The lid closes a desktop label printer and carries its print head. Origin: table, under the case's centre; y rearward.

- Case below: 180 x 230, corners 19; rim z 81, deck inside it z 82.
- Hinge: two 4 mm pins at y 101, z 96.6, opening 100°. Each crosses a post at x ±64.5, 15.6 wide there, with a 2 mm O-ring each side, squeezed by a fifth.
- Cover on top: z 116, 177.6 x 227.6. Its bosses reach z 109 at (±72, −97), (±78, 87). Window 102 across at y 28; key 20 x 29 at y −75.5.
- Head carrier below: bosses to z 99 at (±52.5, −65) and (±52.5, −28), pulling down 36 N.
- Key board: top z 107.6, screws (±17.5, −75.5).
- Head springs: (±30, −94), 10 across, from z 92.7, 21.1 long, 13 N each.
- Finger slide, the latch's release: opening 30 x 16, right side, y −66.5, z 97. The lid guides its inner face, at x 69.3.
- Latch under the roof: 138 across, turns 19° about y −42, z 92.5, top forward. The lid stops its upper front edge, which rests at y −48, z 111.
- Roll: 100 x 110, axis y 28, z 64.
- Labels leave in front at z 83.5. Folded stock enters at the rear, between the hinge posts, over a deck at z 77.5.
- Cables: along both sides at x ±64.5, z 110, held by the lid, then down through the hinge posts.

50,000 a year.

A shell with this many bosses and openings is a moulding: ABS, 2.2 thick, with 2° of draft on the sides. I draw everything in the direction of opening, except the finger opening, which needs a slide.

The hinge could have cost more slides. Instead, each 4.2 mm cheek has its pin hole formed half by a slot from above and half by one from below. The cheeks stand about 18.8 apart at the pin, which leaves 1.6 beside the post and squeezes the 2 mm rings by a fifth.

The springs push the roof up near the front while the head carrier pulls it down further back. Ribs 1.3 thick and at least 8 deep run both ways between them. Pegs of 7.6 centre the springs.

A full roll reaches z 114 and the roof's underside is at 113.8, so besides the round window hole I cut the roof away over 118 x 36. The label exit is 112 wide and reaches up to z 86.8.

CAD program (CadQuery, mm):

```python
"""Lid."""

from math import cos, radians, sin, tan
import cadquery as cq

WIDTH = 180
LENGTH = 230
CORNER = 19
WALL = 2.2
LID_EDGE = 82.6
LID_TOP = 116
DRAFT, LID_DRAFT, PLAY = 0.6, 2, 0.3
CEILING = LID_TOP - WALL
RIB, RIB_Z = 1.3, CEILING - 8
SLOT_W = 112
SLOT_TOP = 86.8
WINDOW_D = 102
KEY_Y = -75.5
KEY_W = 20
KEY_L = 29
GRIP_Y = -66.5
GRIP_Z = 97
GRIP_L = 30
GRIP_H = 16
BOSS, PILOT, CLEAR, TOWER = 6.2, 2.3, 3.2, 10.6  # for 2.9 thread-forming screws
PANEL_SCREWS, PANEL_JOINT = [(-72, -97), (72, -97), (-78, 87), (78, 87)], 109
HINGE_X = 64.5
HINGE_Y = 101
HINGE_Z = 96.6
POST_W = 16
CHEEK = 4.2
CHEEK_HOLE = 4.2
POST_GAP = POST_W + 2.4  # an O-ring on either side of the post is squeezed by a fifth, and brakes the lid
CABLE_HOOKS, CABLE_Z = [(s * HINGE_X, y) for s in (-1, 1) for y in (0, 54)], 110
CHEEKS = [(s * HINGE_X + way * (POST_GAP + CHEEK) / 2, way) for s in (-1, 1) for way in (-1, 1)]
ROLL_Y = 28
WIDEST = 110
PLATEN_Y = -94
PLATEN_Z = 75.5
PLATEN_D = 16
NIP = PLATEN_Z + PLATEN_D / 2
HEAD_H = 8
BRACKET_T = 1.2
BRACKET_Z = NIP + HEAD_H
HEAD_RISE = 1.2
HEAD_SPRINGS = [(-30, PLATEN_Y), (30, PLATEN_Y)]
HEAD_PIP = (7.6, 0.7)
PIVOT_Y = -42
PIVOT_Z = 92.5
LATCH_T, LATCH_X, LATCH_Y, LATCH_Z, LATCH_TURN = 1.5, 67.6, (-48, -36), 109.5, 19
RELEASE_X = LATCH_X + LATCH_T + 0.2
TRAY_JOINT = 99
TRAY_SCREWS = [(x, y) for x in (-52.5, 52.5) for y in (-65, -28)]
BOARD_T = 1.6
BOARD_BOSS = 6.2
KEY_Z = CEILING - BOARD_BOSS - BOARD_T
KEY_HOLES = [(-17.5, 0), (17.5, 0)]


def placed(one, at, on):
    """Copies of a solid at points of a plane."""
    copies = [one.moved(cq.Location(on) * cq.Location((px, py, 0))) for px, py in at]
    return cq.Workplane().newObject(copies).combine()


def outline(w, l, z, r):
    """A rectangle at height z, with rounded corners if r is given."""
    sketch = cq.Sketch().rect(w, l)
    if r:
        sketch = sketch.vertices().fillet(r)
    return sketch.moved(cq.Location((0, 0, z)))


def block(w, l, z0, z1, at=((0, 0),), r=0, draft=DRAFT, on=cq.Plane.XY()):
    """Blocks of w x l at z0, which narrow toward z1 by their draft."""
    less = abs(z1 - z0) * tan(radians(draft))
    start = outline(w, l, z0, r)
    end = outline(w - 2 * less, l - 2 * less, z1, r - less if r else 0)
    one = cq.Workplane().placeSketch(start, end).loft(ruled=True)
    return placed(one.val(), at, on)


def post(d, z0, z1, at=((0, 0),), draft=DRAFT, on=cq.Plane.XY()):
    """Round bosses or holes of diameter d at z0, which narrow toward z1 by their draft."""
    height, base = abs(z1 - z0), cq.Vector(0, 0, min(z0, z1))
    if draft:
        end = d / 2 - height * tan(radians(draft))
        low, high = (d / 2, end) if z1 > z0 else (end, d / 2)
        one = cq.Solid.makeCone(low, high, height, base)
    else:
        one = cq.Solid.makeCylinder(d / 2, height, base)
    return placed(one, at, on)


def hole(d, z0, z1, at=((0, 0),)):
    return post(d, z0, z1, at, draft=0)


def pair(x, y):
    return [(-x, y), (x, y)]


def shifted(points, y):
    return [(px, py + y) for px, py in points]


def lid_room(grow=0):
    """The lid's inside, or with grow = WALL its outside."""
    inset = WALL - grow
    return block(WIDTH - 2 * inset, LENGTH - 2 * inset, LID_EDGE, LID_TOP - inset, r=CORNER - inset, draft=LID_DRAFT)


def lid_notches():
    label_exit = block(SLOT_W, 60, LID_EDGE, SLOT_TOP, [(0, 20 - LENGTH / 2 - 40)], draft=3)
    # slot for folded stock
    stock_slot = (
        cq.Workplane("YZ")
        .polyline([(HINGE_Y + 5, LID_EDGE), (LENGTH, LID_EDGE), (LENGTH, 85), (HINGE_Y + 10, 85)])
        .close()
        .extrude(WIDTH, both=True)
    )
    # room for the hinge posts
    post_room = block(POST_GAP, 60, LID_EDGE, HINGE_Z + 10.5, pair(HINGE_X, HINGE_Y + 30))
    return label_exit.union(stock_slot).union(post_room)


def cheek_slots(up):
    """Half of each hinge cheek is open upward and half downward, so that the pin's hole needs no slide."""
    slots = cq.Workplane()
    for x, way in CHEEKS:
        end, middle = LID_TOP if up > 0 else HINGE_Z - 7, x + up * way * 1.6
        more = 2 * abs(end - HINGE_Z) * tan(radians(DRAFT))
        slots = slots.union(block(3.3 + more, CHEEK_HOLE + 0.1 + more, end, HINGE_Z, [(middle, HINGE_Y)]))
        slots = slots.union(
            post(CHEEK_HOLE, middle - 1.6, middle + 1.6, [(HINGE_Y, HINGE_Z)], draft=0, on=cq.Plane.named("YZ"))
        )
    return slots


def hook_windows():
    """The cable hooks are hollowed from above, and open toward the lid's sides."""
    windows = block(7.4, 7, LID_TOP, CABLE_Z - 2.2, CABLE_HOOKS)
    return windows.union(block(7.4, 7, LID_TOP, CABLE_Z + 1.2, [(1.05 * x, y) for x, y in CABLE_HOOKS]))


def grip_opening():
    """The bevelled opening for the release."""
    side = cq.Plane.named("YZ", (WIDTH / 2 - (GRIP_Z - LID_EDGE) * tan(radians(LID_DRAFT)), 0, 0))
    opening = block(GRIP_L, GRIP_H, 1, -3, [(GRIP_Y, GRIP_Z)], r=1.5, on=side)
    bevel = block(GRIP_L + 4.4, GRIP_H + 4.4, 1, -1.4, [(GRIP_Y, GRIP_Z)], r=3.7, draft=45, on=side)
    return opening.union(bevel)


(x, y), guide = TRAY_SCREWS[-1], RELEASE_X - PLAY - RIB / 2
turn = radians(LATCH_TURN)
stop = PIVOT_Y + (LATCH_Y[0] - PIVOT_Y) * cos(turn) - (LATCH_Z + LATCH_T - PIVOT_Z) * sin(turn) - RIB / 2

# hinge cheeks, and ribs that carry the head springs and the tray
ribs = (
    block(CHEEK, 22, CEILING, HINGE_Z - 6, [(cheek, HINGE_Y + 5) for cheek, _ in CHEEKS])
    # the last guides the release
    .union(block(RIB, LENGTH / 2, CEILING, RIB_Z, pair(x, stop - LENGTH / 4) + pair(guide, stop - LENGTH / 4)))
    # the second stops the latch
    .union(block(2 * guide + RIB, RIB, CEILING, RIB_Z, [(0, PLATEN_Y - 7), (0, stop)]))
    .union(block(WIDTH, RIB, CEILING, TRAY_JOINT + 0.5, [(0, y)]))
    .intersect(lid_room(WALL / 2))
)

lid = (
    lid_room(WALL)
    .cut(lid_room())
    .union(ribs)
    .union(post(BOSS, CEILING, TRAY_JOINT, TRAY_SCREWS))
    .union(post(BOSS, CEILING, KEY_Z + BOARD_T, shifted(KEY_HOLES, KEY_Y)))
    .union(post(TOWER + 0.6, CEILING, PANEL_JOINT - WALL, PANEL_SCREWS))
    # spring pegs
    .union(post(HEAD_PIP[0], CEILING, BRACKET_Z + BRACKET_T + HEAD_PIP[1] + HEAD_RISE, HEAD_SPRINGS))
    .union(block(10.4, 5, CEILING, CABLE_Z - 4, CABLE_HOOKS))
    .cut(lid_notches())
    .cut(hole(WINDOW_D, CEILING, LID_TOP, [(0, ROLL_Y)]))
    .cut(block(WIDEST + 8, 36, CEILING, LID_TOP, [(0, ROLL_Y)], r=4))
    .cut(block(KEY_W + 1, KEY_L + 1, CEILING, LID_TOP, [(0, KEY_Y)], r=3))
    .cut(post(TOWER + 0.8 - 2 * WALL, LID_TOP, PANEL_JOINT, PANEL_SCREWS))
    .cut(post(4, LID_TOP, BRACKET_Z + 5.4, HEAD_SPRINGS))
    .cut(hole(CLEAR, PANEL_JOINT - WALL, PANEL_JOINT, PANEL_SCREWS))
    .cut(hole(PILOT, TRAY_JOINT, TRAY_JOINT + 8, TRAY_SCREWS))
    .cut(post(3.4, LID_TOP, TRAY_JOINT + 9.5, TRAY_SCREWS))
    .cut(hole(PILOT, KEY_Z, LID_TOP, shifted(KEY_HOLES, KEY_Y)))
    .cut(cheek_slots(1))
    .cut(cheek_slots(-1))
    .cut(hook_windows())
    .cut(grip_opening())
)

result = lid
```
